Design the bare blank of the circuit board that closes one side of a digit switch and reads its wheel; 150,000 a year. Sizes in mm from the wheel's axle, x back and y up.
- It fills a space 0.8 thick between this module and the next.
- Module outline: y ±11, from a front wall at x −11.5 back to x 20.9.
- Wheel contacts 0.6 wide sweep the board on circles of up to 6.9 radius.
- The axle's end, diameter 1.6, passes through at the centre and is staked over the board. Two pegs of 1.6 pass at (16.5, ±4.4).
- Two buttons have shoulders at y ±7.3 to ±9.8. At rest their backs stand at x −9.5; the board must stop them after 3 of travel, at up to 30 N.
- Five leads at 2.54 pitch are soldered behind the module, where they stay within reach.

FR4 of 0.8 fills the space, carries the contact tracks and is hard enough to act as a stop. The blank is routed to outline.

Its front edge lies at x −6.5 beside the shoulders, which gives the buttons their 3 of travel. At 30 N a shoulder bears on about 2.5 x 0.7, or 17 MPa. The contacts sweep out to a radius of 7.2, beyond that edge, so a tongue 12.6 high runs on between the shoulders almost to the front wall. Its straight sides pass them with 1.0 to spare.

At the back a tail 14 high runs to x 27. It stands 6.1 clear of the module, which leaves room for five pads in a row and for an iron.

The centre hole of 1.7 fits closer than the peg holes of 1.8, so the axle places the tracks true to the wheel. Corners along tongue and tail are rounded to 0.8 for the router.

The part in CadQuery (millimetres):

```python
"""Code board."""

import cadquery as cq

INSIDE, BACK, BODY_H, WALL = -11.5, 19.8, 22, 1.1
ROOF = BODY_H / 2 - WALL
CODE_T, CODE_END, CODE_TAIL_H = 0.8, 27, 14
PEG_D = 1.6
PEGS = [(16.5, 4.4), (16.5, -4.4)]  # the module's pegs pass through here, with 0.1 of play all round
STROKE = 3
SHOULDER_T = 2
STEM_LOW = 7.3


def box(x0, x1, y0, y1):
    """A plate between limits."""
    return cq.Workplane("XY").center((x0 + x1) / 2, (y0 + y1) / 2).rect(abs(x1 - x0), abs(y1 - y0)).extrude(CODE_T)


board = (
    box(INSIDE + SHOULDER_T + STROKE, BACK + WALL, 0.1 - BODY_H / 2, BODY_H / 2 - 0.1)
    .union(box(INSIDE + 0.1, 0, 1 - STEM_LOW, STEM_LOW - 1))
    .union(box(BACK, CODE_END, -CODE_TAIL_H / 2, CODE_TAIL_H / 2))
    .edges("|Z")
    .filter(lambda corner: abs(corner.Center().y) < ROOF)
    .fillet(0.8)
)
board = board.cut(cq.Workplane("XY").circle(PEG_D / 2 + 0.05).extrude(CODE_T))
board = board.cut(cq.Workplane("XY").pushPoints(PEGS).circle(PEG_D / 2 + 0.1).extrude(CODE_T))

result = board
```
